This piece keeps a strain-wave reducer's wave generator on its motor shaft. We build 1,000 a year.

The shaft is 14 mm across with an M5 thread in its end. The generator's hub is 24 mm across, with a 14 mm bore and a keyway 5 mm wide that cuts 2.3 mm into it. The key carries the torque. Take the hub's end face as zero: the shaft ends 0.3 mm below it, and the closed end of the reducer's cup is 5.7 mm above it, turning slowly the other way. Nothing may touch the cup.

The generator pushes along the shaft with about 120 N in either direction, at up to 6,000 rpm, in grease. The fitter reaches it from the open end before the reducer goes on.

The piece must clamp the hub and not the shaft, so it is a flat disc that bridges the 0.3 mm gap. At 22 mm across it covers the bore and the keyway, whose corners reach a radius of 9.6 mm, and still bears on the hub all round.

Height decides the screw. An M5 cap head is 5 mm high and would leave 0.7 mm for washer and clearance together. I take a countersunk screw and sink its head into a washer 4.5 mm thick. The cone is 2.85 mm deep, with 1.65 mm of plain 5.5 mm hole under it, and 1.2 mm stays free to the cup.

The thrust of 120 N is little for an M5 screw. The disc is round and concentric, so it needs no balancing. It is turned from C45 bar, with its edges broken by 0.3 mm, and blackened.

The model, in OpenSCAD:

```openscad
// Shoulder end washer.

$fn = 96;

clear = 5.5;       // M5 clearance
sunk_head = 11.2;  // ISO 10642
outside = 22;
length = 4.5;
edge = 0.3;

// A ring with its outer edges broken, for a countersunk screw from the top.
module countersunk_ring(bore, head, outside, length, edge) {
    a = bore / 2;
    b = outside / 2;
    h = head / 2;
    rotate_extrude()
        polygon([
            [a, 0], [b - edge, 0], [b, edge],
            [b, length - edge], [b - edge, length],
            [h, length], [a, length - (h - a)]
        ]);
}

countersunk_ring(clear, sunk_head, outside, length, edge);
```
